The lift of a clean-room wafer robot hangs under a travelling carriage, and this part is its backbone, with the guide rail on its front and the plate for screw and motor at its foot. Taking the carriage's flat underside and the rail's mounting plane as datums, the rail is 15 mm wide and runs from 4 to 274 mm down, with five M4 holes 60 mm apart, the lowest 15 mm from its end; its running blocks begin 4.3 mm in front of the mounting plane, the foot plate's upper face lies 313 mm down, and the ball screw runs parallel to the rail, 64 mm in front of that plane. The carriage is 12 mm thick and the foot plate 6 mm, and the foot plate's screws also hold a 1 mm belt guard under it. The screw can thrust with 1,280 N, which the foot plate passes into the column; 40 robots are built a year.

The distance from carriage to foot plate makes the column 313 mm long. It is milled from 6061 flat bar to 90 x 19 mm.

The rail lies in a groove 15.1 mm wide and 3 mm deep, whose flanks line it up without a gauge. The faces beside it then stand 3 mm forward, which still leaves 1.3 mm to the running blocks.

Behind the groove 16 mm remain. The thrust acts 72 mm from the middle of that thickness, so it bends the column with 1,280 × 72 = 92,000 N mm. Counting only the 16 mm, that is 92,000/(90 × 16²/6) = 24 MPa, far below what 6061-T6 bears.

Each end has two M6 threads, 64 mm apart and in the middle of the 16 mm, with 8 mm of metal in front and 5 mm behind. Carriage and foot plate are thus screwed on endwise, and no flange gets in the way of the lift.

The model, in FreeCAD:

```python
"""Lift column.

It stands where the robot has it: the carriage's underside is z = 1018, the rail's mounting plane is y = 34, and the front looks to -Y.
"""

import FreeCAD as App
import Part
from FreeCAD import Vector

Y = Vector(0, 1, 0)
Z = Vector(0, 0, 1)
CARRIAGE_Z = 1018
CARRIAGE_T = 12
COLUMN_Z = 705
COLUMN_Y = 34
PITCH = {4: 0.7, 6: 1}
RAIL_W = 15
RAIL_PITCH = 60
RAIL_SCREW = 4
RAIL_SCREW_L = 16
RAIL_SCREW_SEAT = 9.7
RAIL_SEAT = 3
DRIVE_PLATE = 6
PAN_T = 1


def tap(d, length, grip, way, points, pitches=3):
    """Tapped holes for these screws, so many pitches deeper than their tips.

    The heads bear at the points and the shanks point along way, clear for grip and then in thread.
    """
    depth = length - grip + pitches * PITCH[d]
    return [Part.makeCylinder(d / 2, depth, p + way * grip, way) for p in points]


LIFT_RAIL_FIRST, LIFT_RAIL_SCREWS, LIFT_RAIL_L = 15, 5, 270
LIFT_RAIL_Z = CARRIAGE_Z - 4 - LIFT_RAIL_L
LIFT_REACH = CARRIAGE_Z - COLUMN_Z

column = Part.makeBox(90, RAIL_SEAT + 16, LIFT_REACH, Vector(-45, COLUMN_Y - RAIL_SEAT, COLUMN_Z))

# Groove whose flanks align the rail
groove_w = RAIL_W + 0.1
groove = Part.makeBox(groove_w, RAIL_SEAT, LIFT_REACH, Vector(-groove_w / 2, COLUMN_Y - RAIL_SEAT, COLUMN_Z))

column_screws = tap(6, 25, CARRIAGE_T, -Z,
                    [Vector(x, COLUMN_Y + 8, CARRIAGE_Z + CARRIAGE_T) for x in (-32, 32)])
column_foot_screws = tap(6, 20, DRIVE_PLATE + PAN_T, Z,
                         [Vector(x, COLUMN_Y + 8, COLUMN_Z - DRIVE_PLATE - PAN_T) for x in (-32, 32)])
rail_screws = tap(RAIL_SCREW, RAIL_SCREW_L, RAIL_SCREW_SEAT, Y,
                  [Vector(0, COLUMN_Y - RAIL_SCREW_SEAT, LIFT_RAIL_Z + LIFT_RAIL_FIRST + k * RAIL_PITCH)
                   for k in range(LIFT_RAIL_SCREWS)])

column = column.cut(groove)
column = column.cut(column_screws + column_foot_screws + rail_screws)

result = column.removeSplitter()
Part.show(result)
```
